One pinion opens both legs of a lifter through two racks. This one drives the right leg. Lengths count inward from the outer end of its seat on the leg.

1. The seat is 300 mm long, with M12 threads at 25, 110, 190 and 275 mm and 10 mm pin holes at 68 and 232 mm. All lie 32 mm behind the pitch line.
2. The pinion has 18 teeth of module 6, 20 degrees, and is 60 mm wide, starting 2 mm below the seat's top.
3. Over the leg's travel the mesh moves from -83 to 753 mm.
4. A 35 mm roller opposite the pinion backs the rack; its axis is 71.5 mm behind the pitch line.
5. If the other leg is free and this one jams, the teeth take 8.3 kN.
6. The rack may rise a few millimetres as an empty leg leans.
7. 12 a year.

The mesh travels 836 mm, and contact reaches 16.5 mm past the pinion's centre line. With 47 tooth gaps the rack is 886 mm long and runs on at least 24 mm at each end.

Most of it overhangs the seat. Alone, it would give way by about 1 mm under the teeth's 3 kN of side thrust, so the roller matters, and the back must be a plain straight face, 54 mm behind the pitch line. That leaves 46.5 mm of solid steel behind the roots.

It is 50 mm high, less than the pinion, so it can rise and stay in full mesh. At 8.3 kN the rack's teeth see about 60 MPa in bending. Wear decides the material: C45 flat bar, teeth cut and then induction-hardened.

Four 13.5 mm holes take the screws with play for setting the mesh. Two 10 mm holes take the pins, which then carry the thrust. With the seat's pin holes finished beforehand too, the pins would fit only where the rack hasn't been shifted, though the screws allow 0.75 mm each way. So the seat's designer is asked to leave its two 10 mm holes out, and the rack's serve as the jig. Once the mesh is set and the screws are tight, run the leg out until they lie under the hatch in the beam's top, and drill on through the seat with a long 10 mm drill.

The model, in FreeCAD:

```python
"""Short rack. x = 0 at the outer end of the seat, and inward is -x; y = 0 on the pinion's axis, and z = 0 on the seat's top."""

import math
import FreeCAD as App
import Part
from FreeCAD import Vector

PACK_W = 1400
FLAP_FACE = -35
LEG_AT = PACK_W / 2 - FLAP_FACE
PINION_X = 410
OPEN_MODULE = 6
OPEN_TEETH = 18
OPEN_R = OPEN_MODULE * OPEN_TEETH / 2
RACK_W = 60
RACK_H = 50
RACK_BACK = OPEN_R - OPEN_MODULE + RACK_W
RACK_LINE, RACK_SCREWS, RACK_PINS = 86, (-275, -190, -110, -25), (-232, -68)
RACKS = {1: (-24, 23), -1: (-24, 61)}  # by leg: first and last tooth, counted from the one in mesh
FLANK = math.radians(20)


def drilled(at, d, depth):
    """A plain hole."""
    return Part.makeCylinder(d / 2, depth, at, Vector(0, 0, -1))


# The 10 mm pin holes guide the drill into the seat, which must have none of its own until the mesh is set.
RACK_HOLES = [*(drilled(Vector(u, RACK_LINE, RACK_H), 13.5, RACK_H) for u in RACK_SCREWS), *(drilled(Vector(u, RACK_LINE, RACK_H), 10, RACK_H) for u in RACK_PINS)]


def outline(*corners):
    """A face through corners (x, y)."""
    points = [Vector(x, y, 0) for x, y in corners]
    return Part.Face(Part.makePolygon(points + points[:1]))


def rack_face(m, gaps, line, back):
    """A rack along x with its pitch line at y = line, its back at y = back and a tooth gap at each of gaps."""
    p, up, lean = math.pi * m, math.copysign(1, line - back), math.tan(FLANK)
    teeth = [(x + side * (p / 4 + h * lean), line + up * h) for x in gaps for side, h in ((-1, m), (-1, -1.25 * m), (1, -1.25 * m), (1, m))]
    first, last = gaps[0] - p / 2, gaps[-1] + p / 2
    return outline((first, back), (first, line + up * m), *teeth, (last, line + up * m), (last, back))


def rack_gaps(side):
    """x of each tooth gap in the rack of that leg: 1 is the right one, -1 the left."""
    return [side * PINION_X - LEG_AT + (k + 0.5) * math.pi * OPEN_MODULE for k in range(*RACKS[side])]


face = rack_face(OPEN_MODULE, rack_gaps(1), OPEN_R, RACK_BACK)

part = face.extrude(Vector(0, 0, RACK_H))
part = part.cut(RACK_HOLES)

result = part
Part.show(result)
```
